A motor-driven carriage runs on a lead screw between two plates. If its control fails, something must end the travel at each end before metal meets metal and the screw jams.

- Plates: 76 mm apart. A 4 mm h6 ground guide rod runs between them.
- Carriage: its foot is 22 mm long and slides on the rod. Its upper part overhangs the foot by 5.75 mm at each end and must not touch a plate.
- Travel: at least 19 mm each way from the middle.
- Room round the rod's axis: 4.5 mm down to the base.
- Load: 230 N at 3.8 mm/s.
- The piece must stay in place on the rod.
- Quantity: 200 a year, two to a carriage.

From the middle the foot has (76 − 22) / 2 = 27 mm to a plate. The overhang asks for a stop longer than 5.75 mm, and the travel for one no longer than 8 mm. At 6.5 mm the carriage goes 20.5 mm each way, and its upper part halts 0.75 mm from the plate.

A plain sleeve on the guide rod does this without a screw. Turned from acetal rod, it gives a little when hit, so the thread is less likely to jam. Its 3.97 mm bore is a light press on the rod, and its back rests on the plate.

The outside is 7 mm, 1 mm clear of the base. Inside its chamfers about 16 mm² meets the carriage: 230 / 16 = 14 MPa, well within acetal's strength.

CAD program (build123d, mm):

```python
"""Tip stop."""

import math
from build123d import *

ROD_D = 4
STOP_D, ROOT_STOP_L, TIP_STOP_L = 7, 17, 6.5


def chamfered(outline):
    """The corners of an outline, with each (x, y, c) cut back by c."""
    points = []
    for before, here, after in zip([outline[-1], *outline], outline, [*outline[1:], outline[0]]):
        for other in (before, after) if len(here) > 2 else ():
            part = here[2] / math.dist(here[:2], other[:2])
            points.append((here[0] + (other[0] - here[0]) * part, here[1] + (other[1] - here[1]) * part))
        points += [here] * (len(here) == 2)
    return points


def shape(outline, plane=Plane.XZ):
    """A flat face from its corners; on the usual plane, the half section of a turned piece."""
    return plane * Face(Wire.make_polygon(chamfered(outline)))


def tube(bore, outside, length, c=0.2):
    return [(bore / 2, 0, c), (outside / 2, 0, c), (outside / 2, length, c), (bore / 2, length, c)]


ROOT_STOP, TIP_STOP = (tube(ROD_D - 0.03, STOP_D, length, 0.3) for length in (ROOT_STOP_L, TIP_STOP_L))
outline = TIP_STOP

with BuildPart() as piece:
    revolve(shape(outline), Axis.Z)

result = piece.part
```
